Between the rear end of a dozer's track frame and its drive sprocket there is an open gap, through which stones get in behind the chain. This piece closes the gap from outside.

Measured from the sprocket axis, x forward and z up:

- It lies against the frame's outer wall, which ends at x 400 and has M12 threads at x 440, z -140 and z -30.
- A drum of 400 mm diameter turns on the sprocket axis and stands out through the guard's plane. Caked mud must not jam between them.
- A rail sticks out 20 mm beyond the wall from x 300 forward, with its top at z -191.
- The wall's top edge is at z 35.
- Load: thrown stones and packed mud only.
- It comes off for cleaning, with one spanner. Ten a year.

Only stones and mud load this guard, so it is a flat plate of 4.8 mm S355, laser cut, with no folds. One shape fits left and right.

Two 13.5 mm holes take M12 bolts into the wall. From the wall's end the plate reaches 223 mm back at its lowest point, held along one side only. That is why it is thicker than ordinary sheet.

The rear edge follows the drum in two straight runs joined by a hollow of 60 mm radius. At its nearest it is 245 mm from the axis, which leaves 45 mm to the turning drum, so mud can fall through.

The lower edge runs 14 mm above the projecting rail, and the guard lifts straight off sideways. The outer corners are rounded to 5 and 10 mm.

The part in CadQuery (millimetres):

```python
"""Sprocket guard. x runs forward from the sprocket axis; z runs up from the ground, which lies 510 below that axis."""

import cadquery as cq

T5 = 4.76
T19 = 19.05
CLEAR = {3: 3.4, 4: 4.5, 5: 5.5, 6: 6.6, 8: 9, 10: 11, 12: 13.5, 14: 15.5, 16: 17.5, 20: 22}

LINK_RAIL = 52
LINK_FOOT = 42
SHOE_THICK = 16
GROUSER = 47
PIN_LINE = LINK_FOOT + SHOE_THICK + GROUSER
ROLLER_R = 92
ROLLER_Z = PIN_LINE + LINK_RAIL + ROLLER_R
COLLAR_HIGH = 51
RAIL_LOW = ROLLER_Z + COLLAR_HIGH
WALL_LOW = RAIL_LOW + T19
GUARD_SCREWS = [(440, 370), (440, 480)]

guard = (
    cq.Workplane("XZ")
    .workplane(offset=-T5 / 2)
    .polyline([(475, WALL_LOW + 14), (475, 520), (255, 520), (235, 400), (170, WALL_LOW + 14)])
    .close()
    .pushPoints(GUARD_SCREWS)
    .circle(CLEAR[12] / 2)
    .extrude(T5)
)
guard = guard.edges("|Y and (>X or >Z)").fillet(10)
guard = guard.edges(cq.selectors.NearestToPointSelector((235, 0, 400))).fillet(60)
guard = guard.edges("|Y and <X").fillet(5)

result = guard
```
